Four of these carry a 19 kg countertop baker, so 6,000 are needed a year.

1. The floor of the base is 1.2 mm sheet and must stand 33.8 mm above the counter, so that a cloth passes beneath.
2. Each foot sits under one 9 mm hole, whose centre is 30 and 31 mm from the two nearest edges of the base. The foot must not show beyond them. An M8 lock nut on top of the floor takes its screw, and is fitted before the floor closes the base.
3. When the cook leans on a handle, one foot may carry about 250 N.
4. It must be fitted from below, and nothing may scratch the counter.
5. It is in plain view, and is wiped daily with wet, greasy cloths.

A visible round part at 6,000 a year pays for a die, so I cast it in zinc, tumble it and chrome it against wet cloths.

The foot flares from a 25 mm neck to a 53 mm base. That spreads the load and, with a rubber ring 1.5 mm thick round it, stays 2 mm inside the edge of the machine. It is hollow from below with walls of 2.6 to 3.2 mm, which saves zinc and keeps the casting even. The flare and the tapered neck let it leave a die that parts at the rim.

The top is 3 mm thick, with a 9 mm hole for an M8 cap screw. The screw's head sits up inside the hollow, nearly 23 mm above the counter, so it can't touch it. A hexagon key reaches it from below. The rim alone would rest on about 3 mm of bare chrome with square edges, and can scratch a steel counter when the baker is pushed. So it wears a moulded ring of nitrile rubber, which withstands grease. The ring is 2 mm thick under the rim and 1.5 mm round it, with a lip that hooks 2 mm in over the rim's shoulder, and is pushed on from below after chroming. Only its underside, nearly 5 mm wide, touches the counter. The foot itself is 31.8 mm high, which with the ring keeps the floor at 33.8 mm. The ring is 56 mm across and stays 2 mm inside the edge of the machine. It needs that room, as the screw's play in the two 9 mm holes lets the foot sit up to 1 mm off its place. The ring is a part of its own and still has to be drawn: the model below is the foot alone. The inner and outer corners of the flare have 1.5 mm radii.

The model, in CadQuery:

```python
"""Foot."""

import cadquery as cq

SHEET = 1.2
BASE_Z = 35
RING_UNDER, RING_ROUND = 2, 1.5  # the rubber ring's thickness under the rim and round it
FOOT_D, FOOT_NECK, FOOT_CONE, FOOT_WALL, FOOT_H = 56 - 2 * RING_ROUND, 25, 18, 2.5, BASE_Z - SHEET - RING_UNDER
M8_HOLE = 9


def turned(*points):
    """A solid of revolution about z from its (radius, z) corners."""
    return cq.Workplane("XZ").polyline(points).close().revolve(360, (0, 0, 0), (0, 1, 0))


def foot_hollow():
    """The room under a foot, and its screw hole"""
    r, neck, w = FOOT_D / 2, FOOT_NECK / 2, FOOT_WALL
    return turned(
        (0, 0),
        (r - 1.3 * w, 0),
        (r - 1.4 * w, 2),
        (neck - w, FOOT_CONE - 1.5),
        (neck - w - 0.8, FOOT_H - 3),
        (M8_HOLE / 2 + 0.1, FOOT_H - 3),
        (M8_HOLE / 2, FOOT_H),
        (0, FOOT_H),
    )


r, neck = FOOT_D / 2, FOOT_NECK / 2
foot = (
    turned((0, 0), (r, 0), (r, 3), (neck, FOOT_CONE), (neck - 0.5, FOOT_H), (0, FOOT_H))
    .cut(foot_hollow())
    .edges("%CIRCLE")
    .filter(lambda e: 1 < e.Center().z < FOOT_H - 1 and e.radius() > M8_HOLE / 2 + 1)
    .fillet(1.5)
)

result = foot
```
